When its coil is on, this magnet body holds a steel plate still against 6.2 N m by dry friction, which may be as low as 0.15. When the coil is off, a 50 N spring must part them every time.

Datum: the back, which sits in a 76 mm recess in an aluminium housing, with M4 screws at (±7.5, ±13). The plate is 78 mm across. Released, it stands at 15.8, and it should travel 0.4 mm.

The ring-shaped coil measures 40 by 68 mm and is 8 thick. It gives about 435 ampere-turns when hot. Its two leads, in a 4.8 mm sleeve, leave sideways at 112.6° from +x. A ball bearing 16 mm across and 5 wide lies from 1.8 to 6.8, and parts up to 18 mm across turn in front of it. Damp air; 2,000 a year.

Friction works best far out, so the plate bears only on the outer pole, from 68 to 76 mm, at a mean radius of 36 mm. I estimate 1,770 N of pull when hot: (1,770 − 50) × 0.15 × 0.036 = 9.3 N m, to be tested.

The inner pole is ground back 0.15 mm and never touches. That gap should keep the leftover magnetism below the spring's force. Hot-rolled, peeled bar of low-carbon steel also helps, as it keeps little magnetism.

The floor is 7 mm thick. Where flux enters it at 40 mm across, it offers π × 40 × 7 = 880 mm², about the inner pole's own face, so it does not choke the pull.

The pot is turned 15.4 mm long, which leaves the 0.4 mm gap. Rim and bearing seat are cut in one chucking and both poles ground in one holding. Zinc covers the rest, but not the poles. The mouth is 21 mm, clear of the turning parts.

The model, in OpenSCAD:

```openscad
// Magnet pot.

$fn = 192;
eps = 0.01;

PLATE_T = 6;
PITCH = 0.7;  // M4
HOUSING_L = 75;
HOUSING_FLOOR = 6;
BUSH_FLANGE_T = 1;
GLAND = [-17.5, 42];
TAIL_Z = -11;
HUB_L = 10;
DISC_T = 3;
SUN_FLANGE_T = 5.5;
SUN_W = 12;
CARRIER_T = 9;
// the shims on the tail are picked in steps of 0.1 to leave FLOAT
SHIM_T = 1;
FLOAT = 0.1;
PRESS = 0.02;
CLUTCH_T = 6;
CLUTCH_PILOT_L = 1;
SEAT_T = 1;
SPRING_L = 3;
CLUTCH_GAP = 0.4;  // its shim is picked before the housing is closed, from a depth reading on each half
POT_D = 76;
POT_SEAT = 1.5;
POT_FLOOR = 7;
COIL_D = 68;
COIL_BORE = 40;
POLE_RELIEF = 0.15;
POT_MOUTH_D = 21;
POT_TAP = 7;
POT_SCREWS = [for (x = [-7.5, 7.5], y = [-13, 13]) [x, y]];
// the coil's leads leave through the pot's wall, toward the gland
TROUGH_R = (COIL_D + COIL_BORE) / 4;
SLEEVE_D = 4.5;
SLEEVE_L = 5;
SLEEVE_H = 9.75;
// ball bearing 688; the tail slides in it, so it takes no thrust
TAIL_BEARING_D = 16;
TAIL_BEARING_W = 5;
TAIL_FLOAT = 0.8;
HUB_Z = TAIL_Z - SHIM_T - FLOAT - HUB_L;
DISC_Z = HUB_Z - DISC_T;
SUN_Z = DISC_Z - SUN_FLANGE_T - SUN_W;
CARRIER_Z = SUN_Z - FLOAT - SHIM_T - CARRIER_T;
CLUTCH_Z = CARRIER_Z - SHIM_T - CLUTCH_PILOT_L - CLUTCH_T;
SEAT_Z = CLUTCH_Z - BUSH_FLANGE_T - SEAT_T;
SPRING_Z = SEAT_Z - SPRING_L;
CLIP_Z = SPRING_Z - SHIM_T - 1;
POT_Z = -PLATE_T - HOUSING_L + HOUSING_FLOOR - POT_SEAT;
POT_L = CLUTCH_Z - CLUTCH_GAP - POT_Z;
TAIL_BEARING_Z = CLIP_Z - 1.2 - TAIL_FLOAT - TAIL_BEARING_W;

function reversed(list) = [for (i = [len(list) - 1 : -1 : 0]) list[i]];

// Corners of a diameter from z0 up to z1 with both edges broken; negative chamfers for a bore.
function chamfered(d, z0, z1, c0 = 0.5, c1 = 0.5) = concat(
    [[d - 2 * c0, z0]],
    c0 != 0 ? [[d, z0 + abs(c0)]] : [],
    c1 != 0 ? [[d, z1 - abs(c1)]] : [],
    [[d - 2 * c1, z1]]
);

// The section of a round piece, from corners [diameter, z].
module half_section(corners) {
    polygon([for (c = corners) [c[0] / 2, c[1]]]);
}

// A blind hole down from z = 0 for a coarse thread, drilled two and a half pitches deeper, with its point.
module tapped_hole(size, length) {
    d = size - PITCH;
    depth = length + 2.5 * PITCH;
    rotate_extrude()
        half_section([
            [0, -depth - d / 2 / tan(70)], [d, -depth], [d, -length],
            [size, -length], [size, eps], [0, eps]
        ]);
}

POT_SHOULDER = TAIL_BEARING_Z - POT_Z;
INNER_POLE = POT_L - POLE_RELIEF;
POT_OUT = chamfered(POT_D - 0.04, 0, POT_L, 0.5, 0.3);
POT_IN = concat(
    [[13, 0], [13, POT_SHOULDER]],
    chamfered(TAIL_BEARING_D - PRESS / 2, POT_SHOULDER, POT_SHOULDER + TAIL_BEARING_W, 0, -0.3),
    chamfered(POT_MOUTH_D, POT_SHOULDER + TAIL_BEARING_W, INNER_POLE, 0, -0.3),
    [[2 * TROUGH_R, INNER_POLE], [2 * TROUGH_R, POT_L]]
);
GLAND_ANGLE = atan2(GLAND[1], GLAND[0]);

module pot() {
    difference() {
        rotate_extrude()
            difference() {
                half_section(concat(POT_OUT, reversed(POT_IN)));
                translate([COIL_BORE / 2, POT_FLOOR])
                    square([(COIL_D - COIL_BORE) / 2, POT_L - POT_FLOOR + eps]);
            }
        for (p = POT_SCREWS)
            translate([p[0], p[1], 0])
                rotate([180, 0, 0])
                    tapped_hole(4, POT_TAP);
        rotate([0, 0, GLAND_ANGLE])
            translate([COIL_D / 2, 0, SLEEVE_H])
                rotate([0, 90, 0])
                    cylinder(d = SLEEVE_D, h = 2 * SLEEVE_L, center = true);
    }
}

pot();
```
